- Holds up one end of a plastic bed on which two breakers lie, left and right, in a switchboard row. Each end of the bed has one support.
- Datum: the row's middle, and the front face of the steel rails at the sides.
- Rail: M6 thread 228 mm from the middle, at the row's mid height.
- Bed: its back lies 61.5 mm in front of the rail, and its end at 210 mm. An M5 screw comes through it from the front at 201 mm. Its hooks, which hold the breaker, stand from 170 to 177 mm.
- The live bars behind the bed reach out to 127 mm; earthed steel must stay 25.4 mm away from them.
- Rows repeat every 95.25 mm.
- A 100 N push on a breaker's handle puts up to 85 N on the support, toward the rail.
- 22,000 a year; a hardened press die pays from 5,000. Indoors.

The bed's screw lies 27 mm nearer the middle than the rail's, and 61.5 mm in front. A Z of 2 mm galvanised steel bridges that with two bends. At 22,000 a year it comes from a progressive die, which also draws and taps the thread.

The front flange runs in to 160 mm. It backs the bed behind the hooks, where the breaker pulls and presses, and still keeps 33 mm from the live bars. At its inner edge the 85 N acts 53 mm from the web: 85 x 53 = 4,505 N mm. With 60 mm of width the section modulus is 40 mm³, so the stress is about 113 MPa.

The bed is screwed on from the front, so the M5 thread is in the support. Two millimetres of sheet would give it 2.5 turns; a collar drawn 1.8 mm to the rear makes nearly five.

The foot has one 7 mm hole. Both holes lie at mid width, so the same piece fits left and right.

CAD program (build123d, mm):

```python
"""Barrier support, as it stands on the right. The origin is on the rail's front face at its screw, 228 mm from the row's middle; X runs outward, Z to the front."""

from math import atan2, cos, degrees, radians, sin
from build123d import *

BRACKET_T, BRACKET_R, BRACKET_TOE = 2, 2, 14
TAP, CLEAR = 6, 7
TAP_5 = 5
COLLAR = {TAP: 2.3, TAP_5: 1.8}  # how high a tapped collar is drawn up from the sheet
BUS_Y = 157.5
RAIL_HOLE_X = 228
BRANCH_Y = 93  # the breakers' backs
BARRIER, BARRIER_SCREW_X = (420, 92, 3), 201
KIT_WEB_X, KIT_TOP_X, KIT_W = 214, 160, 60


def polar(origin, radius, angle):
    return origin[0] + radius * cos(radians(angle)), origin[1] + radius * sin(radians(angle))


def bearing(a, b):
    return degrees(atan2(b[1] - a[1], b[0] - a[0]))


SIDES = (-1, 1)
UP, DOWN = (Align.CENTER, Align.CENTER, Align.MIN), (Align.CENTER, Align.CENTER, Align.MAX)


def fold(plane, line, t, r, length):
    """Adds a sheet of thickness t, bent along its middle line with inside radius r, centred on the plane."""
    ways = [bearing(a, b) for a, b in zip(line, line[1:])]
    turns = [0, *((b - a + 180) % 360 - 180 for a, b in zip(ways, ways[1:])), 0]
    faces = {s: [polar(p, s * t / 2 / cos(radians(turn / 2)), way + turn / 2 + 90) for p, way, turn in zip(line, [ways[0], *ways], turns)] for s in SIDES}
    with BuildSketch(plane) as section:
        Polygon(*faces[-1], *faces[1][::-1], align=None)
        for s in SIDES:
            for corner, turn in zip(faces[s], turns):
                if turn:
                    fillet(section.vertices().sort_by_distance(corner)[0], r if s * turn > 0 else r + t)
    extrude(section.sketch, amount=length / 2, both=True)


def pierce(plane, spots, d, reach=8):
    """Cuts round holes, to this reach on both sides of the plane."""
    with Locations(*[plane.location * Pos(*spot) for spot in spots]):
        Cylinder(d / 2, 2 * reach, mode=Mode.SUBTRACT)


def collars(plane, spots, d, t, way=1):
    """Draws tapped collars out of a sheet. They stand on the plane, along its normal or against it."""
    with Locations(*[plane.location * Pos(*spot) for spot in spots]):
        Cylinder((d + t) / 2, COLLAR[d], align=UP if way > 0 else DOWN)
    pierce(plane, spots, d, 2 * t)


web_x = KIT_WEB_X
end_x = KIT_TOP_X
top_y = BRANCH_Y + BARRIER[2]
width = KIT_W
feet = [0]
top_x = BARRIER_SCREW_X
tops = [0]
top_d = TAP_5
t = BRACKET_T

h, high, web = t / 2, BUS_Y - top_y, web_x - RAIL_HOLE_X
toe = -BRACKET_TOE if web > 0 else BRACKET_TOE
with BuildPart() as part:
    fold(Plane.XZ, [(toe, h), (web, h), (web, high - h), (end_x - RAIL_HOLE_X, high - h)], t, BRACKET_R, width)
    pierce(Plane.XY, [(0, y) for y in feet], CLEAR)
    spots = [(top_x - RAIL_HOLE_X, y) for y in tops]
    if top_d in COLLAR:
        collars(Plane.XY.offset(high - t), spots, top_d, t, -1)
    else:
        pierce(Plane.XY.offset(high), spots, top_d)

result = part.part
```
